This stem carries an air cylinder's swivelling speed control. From the port face, a 5.53 mm knurled plug is pressed into its foot from 1.8 to 5.3 mm, with a 5.6 × 0.6 mm O-ring round it that a 7.9 mm flange shuts in at 1.8 mm, and its nose reaches 9.3 mm, with a lip ring for a 5.5 mm bore; a resin elbow turns on it from 11.4 to 16.9 mm, its bore stepping from 6 to 5.4 mm at 15 mm, with a 2 mm air window at 14 mm; and a keeper of 4.4 mm bore sits from 17 to 19.7 mm. Inside runs a needle with an M2.5 × 0.25 thread, a 2.3 mm shank and a 2.8 mm spool with a 0.6 mm O-ring, ending at 16 mm; it goes in from below, lifts 2 mm and must not come out. It is tightened with an 8 mm spanner, holds 1.0 MPa and takes 765 N mm of bending; 100,000 a year.

Turning from 8 mm brass hexagon leaves the spanner flats ready made; nickel plating follows. The hexagon ends at 8.3 mm, and a round neck rises to the elbow's shoulder at 11.3 mm.

The spindle steps from 5.8 to 5.2 mm, matching the elbow, so the outer O-ring passes the window without touching it. Both grooves squeeze 0.8 mm rings to 0.6 mm. Between them, a 5 mm waist with two crossed 1.2 mm drillings gives four air holes, 4.5 mm² in all.

Inside, the passage is 3.4 mm up to the cross holes, so the needle's O-ring clears their edges. It then enters a reamed 3 mm bore over a 30° lead-in. The thread starts at 18 mm, and the spool stops against that step after eight turns.

At the cross holes the section modulus is 6.1 mm³, but at the outer O-ring's groove, 4.2 mm over the 3 mm bore, it is only 5.4 mm³. There 765 N mm gives 142 MPa at most, against a yield of about 310.

The model, in build123d:

```python
"""Stem. Hexagon, check chamber, and the hollow, stepped spindle that the elbow swivels on."""

from math import copysign, radians, tan
from build123d import *

EDGE = 0.3  # chamfer on mouths and ends
FINE_EDGE = 0.15  # the same on narrow lands and small pieces
PRESS = 0.03  # interference of the press fits
DRILL_POINT = 140
RAMP_ANGLE = 30
RAMP = tan(radians(RAMP_ANGLE))
HEX_AF, HEX_CORNERS, HEX_Z, HEX_TOP = 8, 8.7, 1.8, 8.3
STEM_NECK_D, STEM_SHOULDER = 7.9, 11.3
SWIVEL_BORES, SWIVEL_PLAY = (6, 5.4), 0.2  # inner and outer step: the outer O-ring passes the elbow's window untouched
SWIVEL_GLAND = 0.6
SWIVEL_GROOVE_W = 1.1
SWIVEL_GROOVES_Z = (11.7, 15.4)
SWIVEL_DS = [bore - SWIVEL_PLAY for bore in SWIVEL_BORES]
SWIVEL_ROOTS = [bore - 2 * SWIVEL_GLAND for bore in SWIVEL_BORES]
WAIST_D, WAIST_Z, WAIST_TOP, CROSS_D = 5, 13.1, 15, 1.2
STEM_CROSS_Z = WAIST_Z + CROSS_D / 2
STEM_END_D, KEEPER_Z, STEM_TOP = 4.4, 17, 19.7
CHAMBER_D, CHAMBER_TOP = 5.5, 9.8
PASSAGE_D, PASSAGE_TOP = 3.4, STEM_CROSS_Z + CROSS_D / 2  # wider than the needle's O-ring until the cross holes are passed
NEEDLE_BORE, PILOT_D, PILOT_L = 3, 2.9, 0.5  # reamed, but for its last length
NEEDLE_BORE_Z = PASSAGE_TOP + (PASSAGE_D - NEEDLE_BORE) / 2 / RAMP
SEAT_GLAND_D = 7.1
SEAT_GLAND_DEPTH = 0.45
NEEDLE_THREAD = 2.5
NEEDLE_PITCH = 0.25
NEEDLE_TURNS = 8
SPOOL_TOP = 16
NEEDLE_BORE_TOP = SPOOL_TOP + NEEDLE_TURNS * NEEDLE_PITCH


def half_section(*points):
    """Half of a round piece's section, through (diameter, z) points; a third number rounds that corner."""
    with BuildSketch(Plane.XZ) as section:
        with BuildLine():
            Polyline(*[(d / 2, z) for d, z, *_ in points], close=True)
        make_face()
        for d, z, radius in (point for point in points if len(point) == 3):
            fillet(section.vertices().sort_by_distance((d / 2, z, 0))[0], radius)
    return section.sketch


def band(inner, outer, z0, z1):
    """Section of a plain step, bore or groove."""
    return half_section((inner, z0), (outer, z0), (outer, z1), (inner, z1))


def point_length(d):
    return d / 2 / tan(radians(DRILL_POINT / 2))


def drilled(d, z0, z1):
    """Section of a hole drilled from z0, at full size to z1, with the drill's point."""
    return half_section((0, z0), (d, z0), (d, z1), (0, z1 + copysign(point_length(d), z1 - z0)))


def rims(piece, *places):
    """The round edges about z at the given (diameter, z)."""
    arcs = piece.edges().filter_by(GeomType.CIRCLE)
    return [e for e in arcs for d, z in places if abs(2 * e.radius - d) < 1e-3 and (e.arc_center - Vector(0, 0, z)).length < 1e-3]


inner, outer = SWIVEL_DS
with BuildPart() as stem:
    with BuildSketch(Plane.XY.offset(HEX_Z)):
        RegularPolygon(HEX_AF / 2, 6, major_radius=False)
    extrude(amount=STEM_SHOULDER - HEX_Z)
    corner = (HEX_CORNERS - STEM_NECK_D) / 2
    revolve(half_section((0, HEX_Z), (STEM_NECK_D, HEX_Z), (HEX_CORNERS, HEX_Z + corner), (HEX_CORNERS, HEX_TOP - corner),
                         (STEM_NECK_D, HEX_TOP), (STEM_NECK_D, STEM_SHOULDER), (0, STEM_SHOULDER)), Axis.Z, mode=Mode.INTERSECT)
    revolve(band(0, inner, STEM_SHOULDER, WAIST_Z), Axis.Z)
    revolve(band(0, WAIST_D, WAIST_Z, WAIST_TOP), Axis.Z)
    revolve(band(0, outer, WAIST_TOP, KEEPER_Z), Axis.Z)
    revolve(band(0, STEM_END_D + PRESS, KEEPER_Z, STEM_TOP), Axis.Z)
    for root, z in zip(SWIVEL_ROOTS, SWIVEL_GROOVES_Z):
        revolve(band(root, inner, z, z + SWIVEL_GROOVE_W), Axis.Z, mode=Mode.SUBTRACT)
    revolve(drilled(CHAMBER_D, HEX_Z, CHAMBER_TOP), Axis.Z, mode=Mode.SUBTRACT)
    revolve(half_section((0, CHAMBER_TOP), (PASSAGE_D, CHAMBER_TOP), (PASSAGE_D, PASSAGE_TOP), (NEEDLE_BORE, NEEDLE_BORE_Z), (0, NEEDLE_BORE_Z)), Axis.Z, mode=Mode.SUBTRACT)
    revolve(band(0, NEEDLE_BORE, NEEDLE_BORE_Z, NEEDLE_BORE_TOP - PILOT_L), Axis.Z, mode=Mode.SUBTRACT)
    revolve(band(0, PILOT_D, NEEDLE_BORE_Z, NEEDLE_BORE_TOP), Axis.Z, mode=Mode.SUBTRACT)
    revolve(band(0, NEEDLE_THREAD, NEEDLE_BORE_TOP, STEM_TOP), Axis.Z, mode=Mode.SUBTRACT)
    revolve(band(0, SEAT_GLAND_D, HEX_Z, HEX_Z + SEAT_GLAND_DEPTH), Axis.Z, mode=Mode.SUBTRACT)
    chamfer(rims(stem, (CHAMBER_D, HEX_Z + SEAT_GLAND_DEPTH), (inner, WAIST_Z)), FINE_EDGE)
    chamfer(rims(stem, (STEM_END_D + PRESS, STEM_TOP)), EDGE)
    with Locations((0, 0, STEM_CROSS_Z)), PolarLocations(0, 2, 0, 180):
        Cylinder(CROSS_D / 2, WAIST_D + EDGE, rotation=(0, 90, 0), mode=Mode.SUBTRACT)

result = stem.part
```
